The last fixed link of a robot's forearm holds the bend motor and carries the tilting tool unit. Measure from the wrist centre. At 342.5 mm behind it, a forearm flange joins on, with a 188 mm spigot and twelve M10 on a 208 mm circle. The motor's flange faces forward at 227.5 mm (110 mm spigot, four M8 on 145 mm). Its shaft line runs in two 47 mm bearings, 56 to 84 mm behind the centre, and ends in a bevel gear. On the level bend axis a reducer bolts on 67 mm to the right, with a 68 mm spigot, six M10 on a 54 mm radius and three 10 mm dowels on a 56 mm radius, and a trunnion 90 mm to the left, with a 30 mm spigot and six M6 on a 43 mm circle. The tool unit swings ±120° about this axis; its motor, 116 mm square, comes within 75 mm of it, the motor's round 70 mm brake within 59 mm, and its narrow 34 mm cap within 48 mm. A 6 mm lead must pass through to the left side; it is tied to a rod that screws into the motor's seat with M8, 71 mm above the shaft line. Two hose bars lie 222 mm behind the centre, 114 mm above and below it, on two M6 each: the upper bar's 3 mm to the right and 47 mm to the left, the lower bar's 48 mm to the right and 2 mm to the left. Bend torque peaks at 2,000 Nm, the gears run in oil, and 300 are needed a year.

The swinging tool unit decides the shape. At 120° the edge of its motor's square body passes 36 mm from the housing's centre line, so a full-width body can't reach the bend axis. The housing is therefore a T: a wide barrel round the bend motor, a neck 62 mm high, and a cross hub with a radius of 45 mm in its middle, 3 mm clear of the motor's cap. At 120° the cap's rim also passes over the neck, with little more than 2 mm to spare.

Ductile iron suits the narrow neck, which carries the whole tool. Sand cores form the barrel, the gear room and a 24 mm cable passage along the neck's left side, which would be awkward to drill because it bends.

The bearing pair sits in one bore against a shoulder at 84 mm, with a circlip groove in front, so the shaft goes in from the nose. Three 10 mm dowel holes beside the reducer's screws help to carry its torque.

It is machined from all six sides. The rear face is open, so the motor comes out backwards once the wrist is off the forearm.

The model, in CadQuery:

```python
"""Wrist housing."""

import math
import cadquery as cq

LEFT, RIGHT, BACK, FRONT, UP, DOWN = (1, 0, 0), (-1, 0, 0), (0, 1, 0), (0, -1, 0), (0, 0, 1), (0, 0, -1)
PITCH = {3: 0.5, 4: 0.7, 5: 0.8, 6: 1, 8: 1.25, 10: 1.5, 12: 1.75, 16: 2, 20: 2.5, 24: 3}
STOCK = 3  # left on castings wherever they are machined
RACE_FIT = 0.01  # off the diameter of a small rolling bearing's seat
CENTRE = ((0, 0),)


def facing(origin, way):
    """The plane at origin that looks along way; on an upright face its y points up."""
    across = {LEFT: BACK, RIGHT: FRONT, BACK: RIGHT, FRONT: LEFT, UP: LEFT, DOWN: LEFT}[way]
    return cq.Plane(origin, across, way)


def polar(radius, angle):
    return radius * math.cos(math.radians(angle)), radius * math.sin(math.radians(angle))


def ring(diameter, count, start=None):
    """Points on a pitch circle; they straddle the x axis unless start is given."""
    return tuple(polar(diameter / 2, (180 / count if start is None else start) + 360 * k / count) for k in range(count))


def shifted(plane, x=0, y=0, z=0):
    return cq.Plane(plane.toWorldCoords((x, y, z)), plane.xDir, plane.zDir)


def flipped(plane, z=0):
    return cq.Plane(plane.toWorldCoords((0, 0, z)), plane.xDir, plane.zDir * -1)


WRIST_REAR = 342.5
WRIST_AXIS, BEND_AXIS = facing((0, 0, 0), BACK), facing((0, 0, 0), LEFT)
WRIST_BARREL = [(0, 180), (88, 182, 6), (90, 204), (106, 204, 2), (107, 243), (109, 245), (109, 280, 4), (117, 284, 6), (117, WRIST_REAR + STOCK), (0, WRIST_REAR + STOCK)]
WRIST_ROOM = [(0, -80), (20, -80), (20, 81), (19, 81), (19, 98, 30), (28, 128, 40), (45, 163, 20), (52, 195, 10), (52, 230.5), (92, 230.5, 3), (92, 400), (0, 400)]
NECK_ROWS = [(0, -46, 84, -31, 31, 5), (90, -46, 84, -31, 31, 5), (125, -50, 86, -41, 41, 4), (160, -62, 88, -60, 60, 3), (195, -78, 90, -78, 78, 2.3)]
NECK_LOFT = cq.Plane((0, 0, 0), BACK, DOWN)
HUB_RIGHT, HUB_LEFT = -67, 90
WRIST_HUB = [(0, HUB_RIGHT - STOCK), (72, HUB_RIGHT - STOCK), (72, -50, 4), (64, -43, 6), (45, -29, 10), (45, HUB_LEFT + STOCK), (0, HUB_LEFT + STOCK)]
CABLE_WAY, CABLE_WAY_D = ((58, 0, 0), (66, 170, 0), (80, 245, 0)), 24
REAR_FACE = shifted(WRIST_AXIS, z=WRIST_REAR)
BEND_MOTOR_FACE = shifted(WRIST_AXIS, z=227.5)
REDUCER_FACE = flipped(BEND_AXIS, HUB_RIGHT)
TRUNNION_FACE = shifted(BEND_AXIS, z=HUB_LEFT)
POST_ANGLES = [a + side for a in (60, 180, 300) for side in (-12, 12)]
PINION_BEARING, PINION_BEARINGS, PINION_SHOULDER = (20, 47, 14), (56, 70), 84
CIRCLIP_GROOVE = (49.5, 1.85)
PINION_GROOVE = flipped(WRIST_AXIS, PINION_BEARINGS[0])


def section(x, y0, y1, z0, z1, n, slope):
    """The outline across X at x: y0 to y1 wide at mid height, z0 to z1 high. n: 2 an ellipse, 3 full, 6 nearly square. Both halves lean in from the middle by slope, the draft."""
    y, half, edges = (y0 + y1) / 2, (y1 - y0) / 2, []
    for high in (z1, z0):
        lean = min(slope * abs(high), 0.6 * half)
        turns = [k * math.pi / 400 for k in range(401)]
        rise = [abs(math.sin(t)) ** (2 / n) if 0 < k < 400 else 0 for k, t in enumerate(turns)]
        fine = [cq.Vector(x, y + (half - lean * r) * math.copysign(abs(math.cos(t)) ** (2 / n), math.cos(t)), high * r) for t, r in zip(turns, rise)]
        run = [0]
        for a, b in zip(fine, fine[1:]):
            run.append(run[-1] + (b - a).Length)
        points = [fine[0]]
        for k in range(1, 12):
            s = run[-1] * k / 12
            i = sum(length <= s for length in run) - 1
            points.append(fine[i] + (fine[i + 1] - fine[i]) * ((s - run[i]) / (run[i + 1] - run[i])))
        points.append(fine[-1])
        ways = [cq.Vector(0, -lean, way * high).normalized() * (run[-1] / 12) for way in (1, -1)]
        edges.append(cq.Edge.makeSpline(points, tangents=ways, parameters=list(range(13)), scale=False))
    return cq.Wire.assembleEdges(edges)


def even(rows):
    """Rows at even steps, on curves that pass through the given ones and never overshoot them: a loft through uneven sections bulges."""
    steps = [math.hypot(b[0] - a[0], max(abs(v - u) for u, v in zip(a[1:5], b[1:5]))) for a, b in zip(rows, rows[1:])]
    rates = [[(v - u) / h for u, v in zip(a, b)] for a, b, h in zip(rows, rows[1:], steps)]
    slopes = [rates[0], *([2 * p * q / (p + q) if p * q > 0 else 0 for p, q in zip(a, b)] for a, b in zip(rates, rates[1:])), rates[-1]]
    out, count = [], min(max(round(sum(steps) / 15), 20), 40)
    for i in range(count):
        s, k = i * sum(steps) / (count - 1), 0
        while k < len(steps) - 1 and s > steps[k]:
            s, k = s - steps[k], k + 1
        t, h = s / steps[k], steps[k]
        out.append([(1 + 2 * t) * (1 - t) ** 2 * a + t * (1 - t) ** 2 * h * p + t * t * (3 - 2 * t) * b + t * t * (t - 1) * h * q for a, b, p, q in zip(rows[k], rows[k + 1], slopes[k], slopes[k + 1])])
    return out


def body(rows, at, draft=1.5):
    """A smooth solid along X through rows (x, y0, y1, z0, z1, n). at: where X, Y and Z lie."""
    rows = even(rows)
    near = [(rows[max(k - 1, 0)], rows[min(k + 1, len(rows) - 1)]) for k in range(len(rows))]
    steep = [min(math.hypot(1, max(abs(b[1] - a[1]), abs(b[2] - a[2])) / (b[0] - a[0])), 4) for a, b in near]
    return cq.Solid.makeLoft([section(*r, math.tan(math.radians(draft)) * s).moved(cq.Location(at)) for r, s in zip(rows, steep)])


def outline(points):
    """A sketch through points (x, y) or (x, y, corner radius)."""
    corners = [p[:2] for p in points]
    sketch = cq.Sketch().polygon([*corners, corners[0]])
    for x, y, radius in (p for p in points if len(p) == 3):
        sketch = sketch.vertices(cq.selectors.NearestToPointSelector((x, y, 0))).fillet(radius).reset()
    return sketch


def spun(profile, plane):
    """Revolves a profile of (radius, z) about the plane's normal."""
    upright = cq.Plane(plane.origin, plane.xDir, plane.yDir * -1)
    return cq.Workplane(upright).placeSketch(outline(profile)).revolve(360, (0, 0, 0), (0, 1, 0))


def drilled(profile, plane, points=CENTRE):
    return [spun(profile, shifted(plane, x, y)).val() for x, y in points]


def seat(plane, d):
    """A round machined face: all that stands on plane is taken off."""
    high = STOCK + 0.5
    return drilled([(0, 0), (d / 2, 0), (d / 2, high), (0, high)], plane)


def bore(plane, d, depth, lead=0.8):
    """A bore below plane with a lead-in."""
    r = d / 2
    mouth = [(r + lead, 0), (r, -lead)] if lead else []
    return drilled([(0, 0.5), (r + lead, 0.5), *mouth, (r, -depth), (0, -depth)], plane)


def holes(plane, points, d, depth, point=0):
    """Holes below plane; point is the depth of the drill's tip."""
    return drilled([(0, 0.5), (d / 2, 0.5), (d / 2, -depth), (0, -depth - point)], plane, points)


def dowels(plane, points, d, depth):
    """Blind reamed holes below plane."""
    return holes(plane, points, d, depth, 0.3 * d)


def taps(plane, points, m, depth, fine=0):
    """Tapped holes below plane, drilled three pitches deeper than the thread."""
    pitch = fine or PITCH[m]
    core, end = (m - pitch) / 2, -depth - 3 * pitch
    return drilled([(0, 0.5), (m / 2, 0.5), (m / 2, -depth), (core, -depth), (core, end), (0, end - 0.6 * core)], plane, points)


def bolts(plane, points, m, grip, length):
    """Tapped holes of a screwed joint: plane is the tapped face and looks toward the heads, grip is what they clamp."""
    return taps(plane, points, m, length - grip + 2 * PITCH[m])


# casting
hose_pad = (
    cq.Workplane("XY", origin=(0, 222, 78))
    .placeSketch(cq.Sketch().rect(124, 30).vertices().fillet(8))
    .extrude(36, taper=4)
    .faces(">Z").edges().fillet(2)
)
wrist_skin = (
    spun(WRIST_BARREL, WRIST_AXIS)
    .union(body(NECK_ROWS, NECK_LOFT))
    .union(spun(WRIST_HUB, BEND_AXIS))
    .union(hose_pad)
    .union(hose_pad.mirror("XY"))
)

cable_way = cq.Solid.makeLoft([cq.Workplane(facing(point, BACK)).circle(CABLE_WAY_D / 2).val() for point in CABLE_WAY])
wrist_room = (
    spun(WRIST_ROOM, WRIST_AXIS)
    .union(spun([(0, -110), (31, -110), (31, -11), (0, -11)], BEND_AXIS))
    .union(spun([(0, 42), (13, 42, 6), (13, 130), (0, 130)], BEND_AXIS))
    .union(cable_way)
)
casting = wrist_skin.cut(wrist_room)

# machining
wrist_cuts = [
    *holes(shifted(WRIST_AXIS, z=231), ((-18, -74), (18, -74)), 6.6, 56.5),  # drains
    *bore(flipped(WRIST_AXIS, -45), PINION_BEARING[1] - RACE_FIT, 45 + PINION_SHOULDER, 0),  # pinion bearing seat
    *bolts(flipped(WRIST_AXIS, 204), ring(196, 12), 6, 0, 10),  # the neck is cast with the barrel, so these screws only close its fixture holes
    # rear face and tube pilot
    *seat(REAR_FACE, 238),
    *bore(REAR_FACE, 188, 5),
    *bolts(REAR_FACE, ring(208, 12), 10, 23, 40),
    # motor face and pilot, tie rod
    *seat(BEND_MOTOR_FACE, 172),
    *bore(BEND_MOTOR_FACE, 110, 7),
    *bolts(BEND_MOTOR_FACE, ring(145, 4), 8, 12, 25),
    *taps(BEND_MOTOR_FACE, ((0, 71),), 8, 16),
    # reducer face and gear room
    *seat(REDUCER_FACE, 148),
    *bore(REDUCER_FACE, 68, -HUB_RIGHT - 8),
    *taps(REDUCER_FACE, [polar(54, a) for a in POST_ANGLES], 10, 18.5),
    *dowels(REDUCER_FACE, ring(112, 3, 0), 10, 12.5),  # they alone would carry the peak torque, with 12 kN each
    # trunnion face and pilot
    *seat(TRUNNION_FACE, 94),
    *bore(TRUNNION_FACE, 30, 5, 0.5),
    *bolts(TRUNNION_FACE, ring(43, 6), 6, 20, 30),
    # hose bars
    *bolts(facing((0, 222, 114), UP), ((-3, 0), (47, 0)), 6, 22, 30),
    *bolts(facing((-45, 222, -114), DOWN), ((-3, 0), (47, 0)), 6, 22, 30),
    # plugs
    *taps(facing((-18, 0, 45), UP), CENTRE, 10, 15, 1),
    *taps(facing((-18, 0, -45), DOWN), CENTRE, 10, 15, 1),
    # A seat for a 4 mm gauge pin. Each axis has one on either link, and the two pins stand in one plane at its zero
    *dowels(facing((-56, 0, 72), UP), CENTRE, 4, 6),
]
housing = cq.Workplane(obj=casting.val().cut(*wrist_cuts).clean())

circlip_groove = cq.Workplane(PINION_GROOVE).circle(CIRCLIP_GROOVE[0] / 2).extrude(CIRCLIP_GROOVE[1])
result = housing.cut(circlip_groove)
```
